This is the bottom of a vertical steam vessel that boils its own water, at up to 2.3 bar and 126 °C. It joins edge to edge with a cylinder of 370 mm bore and 374 mm outside diameter.

Through its centre goes a drain socket with a 15.7 mm spigot. A heater passes through it 36 mm to either side, on two M16 necks, each with a 24 mm sealing washer inside and a nut 24 mm across flats outside; both need flat seats. The heating element lies 39 mm above the washers' seats and reaches out to about 145 mm radius, so the bottom must stay below it. Descaler is used monthly, and 2,000 vessels are built a year.

A flat bottom 370 mm across would bend badly at 2.3 bar, so the head is dished: 370 mm crown radius, 37 mm knuckle, 80 mm deep. It is spun from 2.5 mm 304, which resists descaler and welds to the cylinder. The usual dished-end formula gives 0.23 x 370 x 1.54 / (2 x 2.5) = 26 MPa.

The heater decides the middle. Its washers reach 48 mm from the axis and the nuts' corners 50 mm, so the crown is flattened to about 53 mm radius. This flat is the weakest place: 0.75 x 0.23 x 53² / 2.5² = 78 MPa at a held edge, before the effect of the holes, which a water pressure test must prove.

Water runs down the crown to the flat, which has the 16 mm drain hole at its centre. The heater holes are 16.5 mm. At 145 mm radius the crown has risen only 25 mm, well below the element. The outside diameter of 374 mm lies flush with the cylinder.

CAD program (build123d, mm):

```python
"""Bottom head."""

from math import sqrt
from build123d import *

CUT = Mode.SUBTRACT
BORE = 370
SHELL_T = 2
SHELL_R = BORE / 2 + SHELL_T
HEAD_T, HEAD_DEPTH, HEAD_FLAT, HEAD_CROWN, HEAD_KNUCKLE = 2.5, 80, 55, 370, 37
SPIGOT_D = 16
HEATER_PITCH = 72
HEATER_GLAND = 16


def head_section(grown):
    """The room inside the torispherical bottom, grown by so much all round."""
    r, crown, knuckle, centre = SHELL_R - HEAD_T + grown, HEAD_CROWN + grown, HEAD_KNUCKLE + grown, sqrt(HEAD_CROWN**2 - HEAD_FLAT**2)
    with BuildSketch(Plane.XZ) as section:
        with Locations((0, centre)):
            Circle(crown)
        with Locations((0, -grown)):
            Rectangle(r, HEAD_DEPTH + grown, align=(Align.MIN, Align.MIN), mode=Mode.INTERSECT)
        fillet(section.vertices().group_by(Axis.X)[-1].sort_by(Axis.Y)[0], knuckle)
        fillet(section.vertices().group_by(Axis.Y)[0].sort_by(Axis.X)[-1], 20 + grown)
    return section.sketch


with BuildPart() as head:
    revolve(head_section(HEAD_T), Axis.Z)
    revolve(head_section(0), Axis.Z, mode=CUT)
    Hole(SPIGOT_D / 2)
    with GridLocations(HEATER_PITCH, 0, 2, 1):
        Hole(HEATER_GLAND / 2 + 0.25)

result = head.part
```
